Design the shaft that joins a switch rotor in hot transformer oil to a handle outside. Heights start at the rotor's top face, upward positive.

The rotor has a 12 mm blind seat, 19 deep, crossed by a 4 mm pin at -10. The shaft turns in a brass bush reamed to 12, from 0.5 to 38.5, whose lowest 2.5 mm flares to 14. The handle's underside is at 33.8, with a recess 16 across and 5.5 deep that clears the bush's 15 mm neck; its blind 12 mm seat is 30 deep, measured from the underside, and is crossed by a pin of the same size at 53.8, parallel to the first. The shaft goes in from below.

Two nitrile O-rings, 8.5 x 2, must hold 0.23 bar of oil in and keep rain out for decades. Hand torque is 2.2 N m. 1,200 a year.

Rain reaches the upper end and the seals must last, so the shaft can't rust: stainless 303, which also turns well. It's one plain diameter, 11.94, which leaves 0.06 in the reamed bush, and 78.8 long. It stops 2 short of the bottom of both seats.

Two grooves, 8.6 across and 2.7 wide, sit at 11.5 and 20.5, inside the straight part of the bush. The gland is (12 - 8.6)/2 = 1.7 deep, so a 2 mm ring is squeezed 15%, which seals without much drag. The rings enter last, through the flare.

The groove is the weakest section: 2.2 N m gives 18 MPa of shear there. Both 4 mm cross holes are drilled in one jig so that handle and rotor line up. The ends have 1 mm chamfers, and the upper one keeps its lathe centre.

CAD program (CadQuery, mm):

```python
"""Spindle. Origin where it leaves the rotor"""

from math import radians, tan
import cadquery as cq

CENTRE_DEPTH = 2.5
COVER_Z = 1068
DIAL_T = 5
BOSS_UP = 5
BOSS_DOWN = 23
SPINDLE_D = 12
SPINDLE_PLAY = 0.06
SPINDLE_END_L = 28
SPINDLE_STUB_L = 17
CROSS_PIN_D = 4
ORING_GROOVE_D = 8.6
ORING_GROOVE_W = 2.7
ORING_DEPTHS = (8, 17)
DIAL_Z = COVER_Z + BOSS_UP
HANDLE_Z = DIAL_Z + DIAL_T + 0.3
BOSS_Z = COVER_Z - BOSS_DOWN
ROTOR_TOP = BOSS_Z - 0.5
CROSS_PIN_ZS = (ROTOR_TOP - 10, HANDLE_Z + 20)
JOURNAL_L = HANDLE_Z - ROTOR_TOP
GROOVE_ZS = [DIAL_Z - depth - ROTOR_TOP - ORING_GROOVE_W / 2 for depth in ORING_DEPTHS]


def ring(bore, outside, height):
    return cq.Workplane("XY").circle(outside / 2).circle(bore / 2).extrude(height)


def centre_hole(z, depth=CENTRE_DEPTH):
    """The 60 degree seat of the lathe's centre, in an upper end at z."""
    return (
        cq.Workplane("XZ")
        .polyline([(0, z), (depth * tan(radians(30)), z), (0, z - depth)])
        .close()
        .revolve(360, (0, 0, 0), (0, 1, 0))
    )


groove = ring(ORING_GROOVE_D, SPINDLE_D, ORING_GROOVE_W)
cross_pins = (
    cq.Workplane("YZ")
    .pushPoints([(0, z - ROTOR_TOP) for z in CROSS_PIN_ZS])
    .circle(CROSS_PIN_D / 2)
    .extrude(SPINDLE_D, both=True)
)

part = (
    cq.Workplane("XY", origin=(0, 0, -SPINDLE_STUB_L))
    .circle((SPINDLE_D - SPINDLE_PLAY) / 2)
    .extrude(SPINDLE_STUB_L + JOURNAL_L + SPINDLE_END_L)
    .edges("%CIRCLE")
    .chamfer(1)
    .cut(centre_hole(JOURNAL_L + SPINDLE_END_L))
)
for z in GROOVE_ZS:
    part = part.cut(groove.translate((0, 0, z)))

result = part.cut(cross_pins)
```
